This is the fixed body of a 20 mm bore air cylinder that bolts straight to a machine. Datum: rear face, x = 0 on the rod axis, forward positive.

- Piston runs in a 20 mm bore and stops at x = 58; its seal rests at x = 12.6 to 14.8
- Rear cover, 20.9 mm flange, ends at x = 7.2; a DIN 472 21 x 1 ring holds it at x = 2.2
- Bushing 10 mm outside, x = 60 to 65; rod 8 mm
- Renewable rod seal 8 x 11 x 2.2, heel at x = 74.5
- End faces x = 0 and 76: M5 screws at 15 mm above and below the axis
- M5 bolts at x = 67, upright and crosswise pairs 16 mm apart; side heads sunk
- M5 air fittings on top; 4 mm round switches in both sides
- Room 29 x 45 mm
- Proof 1.05 MPa, unoiled air; 800 N stop blow
- 10,000 a year

The section is constant and the volume supports a die, so I extrude 6063-T6 with four switch grooves, saw it and machine the rest. At 26 x 40 mm it leaves 3 mm beside the bore and 2.5 mm outside the end threads.

Bore, cover seat and bushing seat are cut from the rear. The seat is 21 mm, with a 30 degree cone into the bore to lead seals in. The rod seal gets a closed groove behind a 9 mm mouth, so it can be folded out. Hard anodising gives a wearing surface for unoiled air.

A straight drilling on the rear port's centre, x = 12.5, would open partly under the resting seal. It leans back 20 degrees instead and opens near x = 10. The rear end threads have 7 mm of full thread, which leaves 0.9 mm to the port. The mounting holes cross, so one pair is used at a time.

The model, in FreeCAD:

```python
"""Body 20."""

import math

import FreeCAD as App
import Part
from FreeCAD import Vector

bore, width, height, length = 20, 26, 40, 76
front_wall = 18
groove_pitch, groove_depth = 23, 5  # switch grooves
hole_d, hole_back, upright_pitch, side_pitch, hole_chamfer = 5.5, 9, 16, 16, 0.5  # mounting holes for M5, ISO 273 medium
counterbore_d, counterbore_depth = 9.3, 8  # for ISO 4762 M5 heads
tap_d, front_thread, tap_pitch = 5, 8, 30  # end taps
rear_thread = 7  # at 8, the hole under the tap would break into the rear port
front_port, rear_port, port_offset = 19, 12.5, 3.5
air_d = 1.5  # the drillings from the ports, which set the top speed
rod_d = 8
ring_groove_d = 22  # DIN 472 21 x 1
bushing_length = 5

PITCH = {4: 0.7, 5: 0.8, 6: 1.0}  # ISO 261 coarse
EDGE = 0.3  # broken edges and lead-ins
LEAD_ANGLE = 30  # of the cones and ramps that a seal passes
CORNER_R = 0.5
GROOVE_D, GROOVE_MOUTH, GROOVE_LIP_R = 4.2, 3.2, 0.4  # C-slot for 4 mm round cylinder switches
PORT_D, PORT_SINK_D = 5, 5.6  # M5 x 0.8 air port
PORT_THREAD = 4.5  # full thread
TAP_LEAD, TAP_ROOM = 1.5, 1.5  # in pitches: a form E bottoming tap's lead beyond the full thread, and the flat-floored hole beyond its tip
AIR_SLANT, AIR_RIM = 20, 0.1  # the rear air drilling leans back, and starts just inside the rim of the port's floor
SEAT_STEP, SEAT_X = 0.5, 3.7  # the cover's seat, from which a cone leads the seals into the bore
FLOOR_R = 0.4
ROD_GAP = 0.2  # on diameter, where the rod passes the front wall
BUSHING_WALL = 1
BUSHING_SUNK = 2
BUSHING_LEAD = 0.3
ROD_SEAL_WALL = 1.5
ROD_SEAL_BACK, ROD_SEAL_GROOVE = 1.5, 2.5
MOUTH_GAP = 1  # on diameter, ahead of the seal
RING_X = 1.2  # the land between the rear face and the ring
RING_GROOVE = 1.1
SEAT_CONE = SEAT_STEP / math.tan(math.radians(LEAD_ANGLE))

seat_d = bore + 2 * SEAT_STEP
floor_x = length - front_wall
hole_x = length - hole_back
ports = [(rear_port, port_offset), (length - front_port, -port_offset)]
rod_hole_d = rod_d + ROD_GAP
bushing_d = rod_d + 2 * BUSHING_WALL
bushing_end_x = floor_x + BUSHING_SUNK + bushing_length
rod_seal_d = rod_d + 2 * ROD_SEAL_WALL
rod_seal_x = length - ROD_SEAL_BACK  # the seal's heel
mouth_d = rod_d + MOUTH_GAP

ORIGIN = Vector(0, 0, 0)
X, Y, Z = Vector(1, 0, 0), Vector(0, 1, 0), Vector(0, 0, 1)


def core_d(thread_d):
    return thread_d - PITCH[thread_d]


def tapped_depth(d, full_thread):
    return full_thread + TAP_LEAD * PITCH[d]


def drilled_depth(d, full_thread):
    return tapped_depth(d, full_thread) + TAP_ROOM * PITCH[d]


def rear_drilling():
    """Start on the port's floor, direction and depth of the slanted drilling that opens behind the piston."""
    x, y = ports[0]
    z = height / 2 - drilled_depth(PORT_D, PORT_THREAD)
    slant, shift = math.radians(AIR_SLANT), (core_d(PORT_D) - air_d) / 2 - AIR_RIM
    along = Vector(-math.sin(slant), 0, -math.cos(slant))
    return Vector(x - shift, y, z), along, (z - bore / 2) / math.cos(slant) + 2 * air_d


def turned(points):
    """A round piece about the X axis, from the corners (x, diameter) of half its section."""
    corners = [Vector(x, d / 2, 0) for x, d in points]
    return Part.Face(Part.makePolygon(corners + corners[:1])).revolve(ORIGIN, X, 360)


def arc(y, z, radius, start, end):
    """An arc in the YZ plane, between two angles in degrees."""
    angles = [math.radians(a) for a in (start, (start + end) / 2, end)]
    return Part.Arc(*[Vector(0, y + radius * math.cos(a), z + radius * math.sin(a)) for a in angles]).toShape()


def switch_groove():
    """The room of a switch groove with rounded lips, at mid-height of the +Y side."""
    side, half_mouth = width / 2, GROOVE_MOUTH / 2
    groove_y = side - groove_depth + GROOVE_D / 2
    lip_z, reach = half_mouth + GROOVE_LIP_R, GROOVE_D / 2 + GROOVE_LIP_R
    lip_angle = math.degrees(math.asin(lip_z / reach))
    inner_y, outer_y = groove_y + math.sqrt(reach**2 - lip_z**2), side - GROOVE_LIP_R
    profile = Part.Wire([
        arc(groove_y, 0, GROOVE_D / 2, lip_angle, 360 - lip_angle),
        arc(inner_y, -lip_z, GROOVE_LIP_R, 180 - lip_angle, 90),
        Part.LineSegment(Vector(0, inner_y, -half_mouth), Vector(0, outer_y, -half_mouth)).toShape(),
        arc(outer_y, -lip_z, GROOVE_LIP_R, 90, 0),
        Part.LineSegment(Vector(0, side, -lip_z), Vector(0, side, lip_z)).toShape(),
        arc(outer_y, lip_z, GROOVE_LIP_R, 0, -90),
        Part.LineSegment(Vector(0, outer_y, half_mouth), Vector(0, inner_y, half_mouth)).toShape(),
        arc(inner_y, lip_z, GROOVE_LIP_R, -90, lip_angle - 180),
    ])
    return Part.Face(profile).extrude(Vector(length, 0, 0))


def through_hole(mouth):
    """The room of a hole along X, centred on the origin, with the same mouth (x, diameter) at both ends."""
    end = mouth[0][0]
    return turned([(end, 0), *mouth, *[(-x, d) for x, d in reversed(mouth)], (-end, 0)])


def tapped_hole(d, full_thread, sink_d):
    """The room of a countersunk blind thread that runs from the origin along +X, as far as the tap's tip goes."""
    tapped, drilled = tapped_depth(d, full_thread), drilled_depth(d, full_thread)
    return turned([
        (0, 0), (0, sink_d), ((sink_d - d) / 2, d), (tapped, d), (tapped, core_d(d)), (drilled, core_d(d)), (drilled, 0),
    ])


top, seal_start = height / 2, rod_seal_x - ROD_SEAL_GROOVE
block = Part.makeBox(length, width, height, Vector(0, -width / 2, -top))
block = block.makeFillet(CORNER_R, [e for e in block.Edges if e.BoundBox.XLength > length / 2])
# broken edges round both end faces
block = block.makeChamfer(EDGE, [e for e in block.Edges if e.BoundBox.XLength < EDGE])

# Two switch grooves in each side
groove = switch_groove()
for turn in (0, 180):
    for z in (-groove_pitch / 2, groove_pitch / 2):
        block = block.cut(groove.rotated(ORIGIN, X, turn).translated(Vector(0, 0, z)))

# Ring groove, cover seat, bore, bushing seat and rod hole, from the rear
room = turned([
    (0, 0), (0, seat_d + 2 * EDGE), (EDGE, seat_d),
    (RING_X, seat_d), (RING_X, ring_groove_d), (RING_X + RING_GROOVE, ring_groove_d), (RING_X + RING_GROOVE, seat_d),
    (SEAT_X, seat_d), (SEAT_X + SEAT_CONE, bore), (floor_x, bore),
    (floor_x, bushing_d + 2 * BUSHING_LEAD), (floor_x + BUSHING_LEAD, bushing_d), (bushing_end_x, bushing_d),
    (bushing_end_x, rod_hole_d), (length, rod_hole_d), (length, 0),
])
floor_rim = [
    e for e in room.Edges
    if isinstance(e.Curve, Part.Circle)
    and abs(e.Curve.Center.x - floor_x) < 1e-4 and abs(e.Curve.Radius - bore / 2) < 1e-4
]
block = block.cut(room.makeFillet(FLOOR_R, floor_rim))

# The rod seal's room, from the front
block = block.cut(turned([
    (seal_start, 0), (seal_start, rod_seal_d), (rod_seal_x, rod_seal_d), (rod_seal_x, mouth_d),
    (length - EDGE, mouth_d), (length, mouth_d + 2 * EDGE), (length, 0),
]))

# Upright mounting holes, chamfered above and below
upright = through_hole([(top, hole_d + 2 * hole_chamfer), (top - hole_chamfer, hole_d)]).rotated(ORIGIN, Y, 90)
for y in (-upright_pitch / 2, upright_pitch / 2):
    block = block.cut(upright.translated(Vector(hole_x, y, 0)))

# Side mounting holes, counterbored from both sides and chamfered at mouth and floor
counterbore_floor = width / 2 - counterbore_depth
sideways = through_hole([
    (width / 2, counterbore_d + 2 * hole_chamfer), (width / 2 - hole_chamfer, counterbore_d), (counterbore_floor, counterbore_d),
    (counterbore_floor, hole_d + 2 * EDGE), (counterbore_floor - EDGE, hole_d),
]).rotated(ORIGIN, Z, 90)
for z in (-side_pitch / 2, side_pitch / 2):
    block = block.cut(sideways.translated(Vector(hole_x, 0, z)))

# Two taps in each end face
for x, turn, full_thread in ((0, 0, rear_thread), (length, 180, front_thread)):
    tap = tapped_hole(tap_d, full_thread, tap_d + 2 * EDGE).rotated(ORIGIN, Z, turn)
    for z in (tap_pitch / 2, -tap_pitch / 2):
        block = block.cut(tap.translated(Vector(x, 0, z)))

# Air ports and their drillings into the two chambers
port = tapped_hole(PORT_D, PORT_THREAD, PORT_SINK_D).rotated(ORIGIN, Y, 90)
for x, y in ports:
    block = block.cut(port.translated(Vector(x, y, top)))
block = block.cut(Part.makeCylinder(air_d / 2, top, Vector(*ports[1], 0)))
start, along, depth = rear_drilling()
block = block.cut(Part.makeCylinder(air_d / 2, depth + air_d, start - along * air_d, along))

result = block.removeSplitter()
Part.show(result)
```
